This plate is the right wall of a toy robot's body and holds its gear motor. Heights are from the lower edge, sideways sizes from the plate's middle.

- Front and rear plates: inner faces 12 mm each way, each with a 2.9 × 6 mm mortise, 3 mm deep, centred at 29.
- Gearbox, inside, behind 0.6 mm card: shaft at 11.2; a 4 mm peg at 23.2, reaching 1.6 mm into the plate; two 2 mm tapping screws arriving at 31.8, 17.5 apart, which must hold here.
- Crank on the shaft: a 10 mm hub turns within the plate's thickness, and a 2.9 mm screw tip circles at 6 mm radius.
- Motor strap: 10.6 wide, from 41.3 to 51.2; its lug stands 1.5 mm past the plate's inner face.
- Shoulder, outside: two 2 mm tapping screws at 52.5, 18 apart.
- Motor tags pass over the top from 61 up.

Stall torque is 0.04 N m. Sheet wood varies by 0.3 mm. 20,000 a year.

Almost every feature here answers a neighbour, and all of them lie in one plane, so the plate is laser cut from 3 mm plywood. The four screw pilots are drilled at 1.4 mm, 0.7 of the screw's diameter, and each screw bites through the full sheet.

The plate is 24 mm wide and fills the space between front and rear. A 6 mm tab on each edge carries two crush ribs, 0.15 mm proud above and below, so it grips the mortise's height whatever the sheet's thickness. The tab corners are chamfered 0.4 mm to start by hand.

Round the shaft a 16 mm hole clears the screw tip, which sweeps to 7.45 mm radius, by 0.55 mm. That leaves 3.2 mm of wood below and 4 mm at each side. The peg gets a 4.3 mm hole, with 1.85 mm of wood between the two holes, the thinnest place in the plate. A window 11.5 mm wide, from 41 to 51.5, lets strap and lug stand into the plate.

At 58 mm high, it stops 3 mm short of the tags.

CAD program (CadQuery, mm):

```python
"""Right side plate. The gearbox is pegged and screwed to this plate. Each screw has the whole sheet to bite in and holds some 60 N; walking asks 4 N of the two."""

import cadquery as cq

PLY = 3  # basswood three-ply at its nominal size; such sheet measures 2.7 to 3
LEAD_IN = 0.4  # chamfer on every tenon
TENON = 6
RIB_H, RIB_R = 0.15, 1.2  # a crush rib on both cut edges of every tenon: it grips whatever the sheet measures
RIB_PITCH = TENON + 2 * (RIB_H - RIB_R)
BOX_END = 11.2
MOUNT_PITCH = 17.5
MOUNT_UP = 20.6
TENON_Z = 29
SIDE_W, SIDE_H = 24, 58
SHAFT_Z = BOX_END  # the gearbox ends flush with the plate's lower edge
HUB_HOLE = 16  # clears the crank's hub, and the crank screw's tip, which stands up to 1.4 out of the crank toward this plate when the sheet is thin
PEG_HOLE = 4.3
WIDE_WINDOW = (11.5, 41, 51.5)  # width, sill, head
GUIDE_Z = 52.5
SHOULDER_PITCH = 18
SMALL_PILOT = 1.4
MODULE = 0.5
PINION_TEETH, WHEEL_TEETH = 16, 32  # two stages alike
GEAR_CENTRES = MODULE * (PINION_TEETH + WHEEL_TEETH) / 2


def side_outline(window):
    """What both side plates share: tenons, hub and peg holes, shoulder pilots and a window for the strap's lug."""
    width, sill, head = window
    ribs = [
        (x * (SIDE_W + PLY) / 2, TENON_Z + y * RIB_PITCH / 2)
        for x in (-1, 1)
        for y in (-1, 1)
    ]
    return (
        cq.Sketch()
        .push([(0, TENON_Z)])
        .rect(SIDE_W + 2 * PLY, TENON)
        .reset()
        .vertices()
        .chamfer(LEAD_IN)
        .reset()
        .push(ribs)
        .circle(RIB_R)
        .reset()
        .push([(0, SIDE_H / 2)])
        .rect(SIDE_W, SIDE_H)
        .reset()
        .push([(0, SHAFT_Z)])
        .circle(HUB_HOLE / 2, mode="s")
        .reset()
        .push([(0, SHAFT_Z + GEAR_CENTRES)])
        .circle(PEG_HOLE / 2, mode="s")
        .reset()
        .push([(0, (sill + head) / 2)])
        .rect(width, head - sill, mode="s")
        .reset()
        .push([(-SHOULDER_PITCH / 2, GUIDE_Z), (SHOULDER_PITCH / 2, GUIDE_Z)])
        .circle(SMALL_PILOT / 2, mode="s")
        .reset()
        .clean()
    )


outline = side_outline(WIDE_WINDOW)
plate = (
    cq.Workplane("XY")
    .placeSketch(outline)
    .extrude(PLY)
    .faces(">Z")
    .workplane(origin=(0, SHAFT_Z + MOUNT_UP, PLY))
    .rarray(MOUNT_PITCH, 1, 2, 1)  # pilots in line with the TT gearbox's holes
    .hole(SMALL_PILOT)
)

result = plate
```
